Closing the blind end of a hydraulic cylinder and anchoring it to the clamp's frame is this part's job; it takes 23.6 kN of pull and 13.7 kN of push. Measured from the face that rests on the frame, a 25 mm bracket with a 26 mm hole lies on one side, followed by a 15.2 mm high spherical washer, 1.5 mm of end play and a 27 mm high M24 castle nut with a 5 mm pin; on the other side a welded-on tube of 50 mm bore and 60 mm outside begins at 30 mm. Oil at up to 70 bar enters from the side through a welded boss with a 9.8 mm spigot and must start the piston when it rests flat on this part, and 400 are needed a year.

One turned piece of S355 does the anchoring, closing and porting, so only the tube's weld and the stud's nut join it to the load.

The M24 stud is 76 mm long: bracket, washer, play and nut take 68.7 mm. Its stress is 23,600 / 353 mm² = 67 MPa. The cross hole for the pin lies 63.7 mm from the shoulder, in the nut's slots.

A 49.7 mm spigot, 5 mm long, centres the tube. A 3 mm bevel beside it makes room for the weld, which sees about 23,600 / (π x 57 x 3) = 44 MPa.

Oil comes in through a 10 mm side hole and a 7 mm hole on the axis. A recess 25 mm wide and 2 mm deep lets it spread under the resting piston: 491 mm² x 7 N/mm² = 3.4 kN to start it, where the 7 mm hole alone would give 0.27 kN.

The part in OpenSCAD (millimetres):

```openscad
// Cylinder base.

$fn = 96;
eps = 0.01;

UPRIGHT_T = 25;
BARREL_D = 60;
BORE = 50;  // honed tube
BORE_PLAY = 0.3;
BASE_L = 30;
SPIGOT_L = 5;
BASE_RECESS = [25, 2];
WELD_PREP = 3;
BASE_STUD_D = 24;
BASE_STUD = 76;
END_PLAY = 1.5;
SWIVEL = [44, 15.2];  // DIN 6319 C and D together: outside and height
CASTLE = [19, 27, 35, 5];  // DIN 935: height under the slots, whole height, crown, and the pin that locks the end play
CHAMFER = 1.5;
PORT_HOLE = 10;
OIL_WAY = 7;
NUT_AT = SWIVEL[1] + UPRIGHT_T + END_PLAY;  // from the stud's shoulder
PIN_AT = NUT_AT + CASTLE[0] + CASTLE[3] / 2 + 0.5;

// A half section of [diameter, z] corners, revolved about z.
module turned(outline) {
    rotate_extrude()
        polygon([for (p = outline) [p[0] / 2, p[1]]]);
}

// What a drill takes out, going up from z = 0: the full diameter to depth, and its point.
module drilling(d, depth, point = 140) {
    turned([[0, -eps], [d, -eps], [d, depth], [0, depth + d / 2 / tan(point / 2)]]);
}

module cross_hole(d, z) {
    translate([0, 0, z])
        rotate([90, 0, 0])
            cylinder(d = d, h = BARREL_D, center = true);
}

top = BASE_L + SPIGOT_L;

BASE_STUD_SIDE = [
    [BASE_STUD_D - 4, -BASE_STUD],
    [BASE_STUD_D, 2 - BASE_STUD],
    [BASE_STUD_D, 0],
    [BARREL_D - 2 * CHAMFER, 0],
    [BARREL_D, CHAMFER]
];
BASE_SPIGOT_SIDE = [
    [BARREL_D, BASE_L - WELD_PREP],
    [BARREL_D - 2 * WELD_PREP, BASE_L],
    [BORE - BORE_PLAY, BASE_L],
    [BORE - BORE_PLAY, top - 1],
    [BORE - 2, top]
];

module base() {
    difference() {
        turned(concat([[0, -BASE_STUD]], BASE_STUD_SIDE, BASE_SPIGOT_SIDE, [[0, top]]));

        translate([0, 0, top - BASE_RECESS[1]])
            cylinder(d = BASE_RECESS[0], h = BASE_RECESS[1] + eps);

        translate([0, 0, top])
            rotate([180, 0, 0])
                drilling(OIL_WAY, top - BASE_L / 2);

        translate([0, BARREL_D / 2, BASE_L / 2])
            rotate([90, 0, 0])
                drilling(PORT_HOLE, (BARREL_D + OIL_WAY) / 2);

        cross_hole(CASTLE[3], -PIN_AT);
    }
}

base();
```
